- Sets the grip of a lever-operated clamp by hand; the lever then adds the last 0.7 mm of pull.
- Runs on an M6 x 1 stainless stud that stands 13.7 mm out of a plastic bracket's face (datum).
- The stud passes a slot 6.6 mm wide. The nut bears on a rib 2.5 mm wide along each side of that slot, so the ribs measure 11.6 mm over their outer edges.
- A hinge washer of 12 mm lies on the same face, its centre 25 mm from the stud; fingers must fit between.
- Pull when clamped: about 1 kN. The nut travels along the slot with the stud when the hinge folds.
- Salt spray, wet hands, no tools.
- Four on each boat, 600 boats a year.

Only two narrow ribs carry this nut, so its face must span them wherever it stops. I make it 18 in diameter. With its edge chamfered, the flat face is 17 across and overlaps the 11.6 over the ribs by 2.7 each side. About 72 mm² of rib then takes 1 kN at 14 MPa, which glass-filled plastic bears.

The diameter also leaves 10 mm to the hinge washer for a finger.

It is 10 long, all of it threaded, so the stud shows 3.7 beyond it. The first 6 is the full-width grip; from there it tapers to 13. Wet fingers would slip on a smooth grip, so the 5.5 between chamfer and taper has a straight knurl of 1 mm pitch, 18 over its crests, rolled in the lathe with a stock wheel before anodising. Its grooves are 0.42 deep, less than the 0.5 chamfer, so they leave the flat face whole.

The shape is round but for the knurl, so it is turned from aluminium bar, tapped and anodised against salt. At 2,400 a year that needs no tool of its own.

The model, in CadQuery:

```python
"""Thumb nut."""

import cadquery as cq

THUMB_NUT = (18, 10)
KNURL = (56, 0.42)  # straight, 1 mm pitch: number of grooves, depth


def thumb_nut_profile():
    r, length = THUMB_NUT[0] / 2, THUMB_NUT[1]
    return [(3, 0), (r - 0.5, 0), (r, 0.5), (r, 6), (r - 2.5, length), (3, length)]


profile = thumb_nut_profile()

body = cq.Workplane("XZ").polyline(profile).close().revolve(360, (0, 0, 0), (0, 1, 0))

grooves, depth = KNURL
# a square on its corner cuts a 90 degree groove
knurl = (
    cq.Workplane("XY")
    .polarArray(THUMB_NUT[0] / 2, 180 / grooves, 360, grooves)
    .polygon(4, 2 * depth)
    .extrude(2 * THUMB_NUT[1], both=True)
)

result = body.cut(knurl)
```
